Please design the anchor that ties a silicone tail to the robot's back panel. Datum: the panel's top face at the slot's centre; y to the rear, z up.

The slot is 3.4 mm across and 11.4 along y, narrowing to 11.2 at its lower edge, which lies at z = -8.4 with free space below. The anchor goes in from above by hand and must not come out again.

The tail is formed round the anchor at about 160 °C. Its root is 10 to 12 mm thick, centred about 0.8 mm below the datum, and runs rearward. Its underside is flat, level with the datum, as far as y = 8, just past the panel's edge; behind that it also reaches about 6 mm below the datum.

Owners lift the robot by the tail: 26 N upward, with the jerk. We need 30,000 a year.

PA6 stands the heat of forming the silicone, which would soften ABS, and it takes the strain of a short snap leg. The stem is a flat profile 3 mm thick, so barbs, slots and hole all lie in the outline and the injection mould needs no slide.

Two legs, 2 mm thick and free over 7 mm, catch under the slot with 0.7 mm square barbs. Each bends in by 0.6 mm on entry, a strain of 1.5 × 2 × 0.6 / 7² = 3.7%, just within the 4% or so that dry PA6 bears once. Bent so, each leg presses outward with about 22 N, and over the barbs' 29° slopes the two go in under some 45 N, still a hand's push. In a lift the tail pulls on the arm about 13 mm behind the slot's middle, and tips the stem about the arm's front end at y = -7. The rear leg alone then carries 26 × (13 + 7) / (5.9 + 7) = 40 N about 1.4 mm off its middle: 28 MPa of bending and 7 of tension. These 35 MPa are within the 45 or so that damp PA6 bears. Legs of 1.2 mm would strain by only 2.2% on entry, but in a lift they would see 56 + 11 = 67 MPa, half as much again as the material bears. Between strain and stress the 2 mm legs have little to spare, so a pull test, with slanting pulls too, must confirm them. A tongue 4 mm wide between the legs fills the slot and takes sideways knocks.

Above the panel an arm runs back to y = 16.5 and dips behind the panel's edge, where the tail is deep enough to cover it. Silicone flows through its 3 mm hole and locks it.

The model, in build123d:

```python
"""Tail stem. A short anchor in the tail's root, whose two legs snap under the panel's socket"""

from build123d import *

BARB = 0.7
BARB_LENGTH = 2.4
LEG = 2  # in a lift the rear leg carries all the load
STEM_T, STEM_W, STEM_DEPTH = 3, 11, 8.5


def outline(points, r=0.0):
    face = Face(Wire.make_polygon(points))
    return face.fillet_2d(r, face.vertices()) if r else face


w, catch = STEM_W / 2, -STEM_DEPTH
leg = [(w, 0), (w, catch), (w + BARB, catch), (w + BARB, catch - 0.4), (w - 0.4, catch - BARB_LENGTH), (w - LEG, catch - BARB_LENGTH), (w - LEG, -1.5), (w - LEG - 1.5, -1.5), (w - LEG - 1.5, catch + 1)]
arm = [(-w - 1.5, 0), (-w - 1.5, 2.6), (4, 3.7), (15.5, 3.7), (16.5, 2.7), (16.5, -2), (15.5, -3), (10.5, -3), (9, 0)]
with BuildPart() as stem:
    with BuildSketch(Plane.YZ):
        add(outline([*leg, *((-y, z) for y, z in leg[::-1]), *arm]))
        with Locations((13.3, 0.3)):
            Circle(1.5, mode=Mode.SUBTRACT)
    extrude(amount=STEM_T / 2, both=True)

result = stem.part
```
